A toy robot's neck turns on a 14 mm journal of glass-filled nylon, which lies in two open saddles of a plastic shell. Your part closes a saddle from above; each toy has two, so 60,000 a year.

Measure from the journal's axis at the saddle's middle. The saddle is a half bore of 14.3 mm. On either side, 11.5 mm out, a 4.2 mm post rises 3 mm above the axis, with a 1.6 mm pilot, 8 mm deep, for a 2 mm thread-forming screw with a 3.8 mm head. A 17 mm shoulder on the journal turns 2.3 mm from the middle, on one side.

The journal swings ±25° at up to 150°/s, without grease. When somebody forces the head up, it lifts against the worse cap with 212 N. A pull on the toy's eyes or nose, of up to 90 N, draws the shoulder against one cap. The toy lives indoors, among textile fibres.

Acetal slides dry on nylon and is stiff enough for the lift, so the bearing is the cap itself, moulded with a 14.3 mm half bore and no bush.

Over the journal it is 4 mm thick, which leaves 0.3 mm to the shoulder; the feet are 6.8 mm round, and pass the shoulder's rim by 0.4 mm. Bending over the 23 mm between the screws decides the height: 212 × 23 / 4 = 1.2 N m. The crown rises to 14.5 mm, so 7.35 mm stands above the bore, and with about 3.75 mm of width that makes 36 MPa. The pull on the shoulder bends the same section sideways: 90 × 23 / 4 = 0.52 N m, or 30 MPa at the most. The crown is only 18.4 mm long, so it fits between the screw heads.

The ears stop at 10 mm, where a 14 mm screw still has 7 mm of thread in the post. Under load the crown bows up and the feet would close in on the journal; sockets 3.2 mm deep fit over the posts and hold them, and also set the cap in place. It parts at the feet, with bore and sockets on the core.

The model, in CadQuery:

```python
"""Bearing cap. The upper half of a bearing for the journal. Its deep crown stands between the heads of its two screws."""

from math import copysign, radians, tan
import cadquery as cq

DRAFT = 0.6
BOSS_D = 4.2
CLEAR_D = 2.4
WELL_D = 4.6
JOURNAL_D = 14
JOURNAL_PLAY = 0.3
CAP_X = 11.5
CAP_T = 4
CAP_END_D = 6.8
CAP_EAR = 10
CAP_H = 14.5
SPIGOT_H = 3
SPIGOT_PLAY = 0.15


def peg(d, tip, root):
    """A round post along z with draft: d across at z = tip, wider toward z = root."""
    way = copysign(1, root - tip)
    height = abs(root - tip)
    cone = cq.Solid.makeCone(
        d / 2, d / 2 + height * tan(radians(DRAFT)), height, cq.Vector(0, 0, tip), cq.Vector(0, 0, way)
    )
    return cq.Workplane(obj=cone)


def fin(length, width, tip, root, r=0.0):
    """A rib or block along z with draft: length by width at z = tip, larger toward z = root."""
    grow, rims = abs(root - tip) * tan(radians(DRAFT)), []
    for z, more in ((root, grow), (tip, 0)):
        rim = cq.Sketch().rect(length + 2 * more, width + 2 * more)
        if r:
            rim = rim.vertices().fillet(r + more).reset()
        rims.append(rim.moved(cq.Location(cq.Vector(0, 0, z))))
    return cq.Workplane("XY").placeSketch(*rims).loft(ruled=True)


def cap_bore():
    return cq.Workplane("XZ").circle((JOURNAL_D + JOURNAL_PLAY) / 2).extrude(CAP_T, both=True)


def cap_socket():
    """It takes the top of a shell's boss. The two set the cap and keep its feet from closing in on the journal."""
    return peg(BOSS_D + SPIGOT_PLAY, SPIGOT_H + 0.2, -1)


cap = fin(2 * CAP_X, CAP_T - 0.2, CAP_EAR, 0)
cap = cap.union(fin(2 * CAP_X - WELL_D, CAP_T - 0.3, CAP_H, CAP_EAR - 1, 0.5))
for x in (-CAP_X, CAP_X):
    cap = (
        cap.union(peg(CAP_END_D - 0.2, CAP_EAR, 0).translate((x, 0, 0)))
        .cut(peg(CLEAR_D, 0, CAP_H).translate((x, 0, 0)))
        .cut(cap_socket().translate((x, 0, 0)))
    )
cap = cap.cut(cap_bore())

result = cap
```
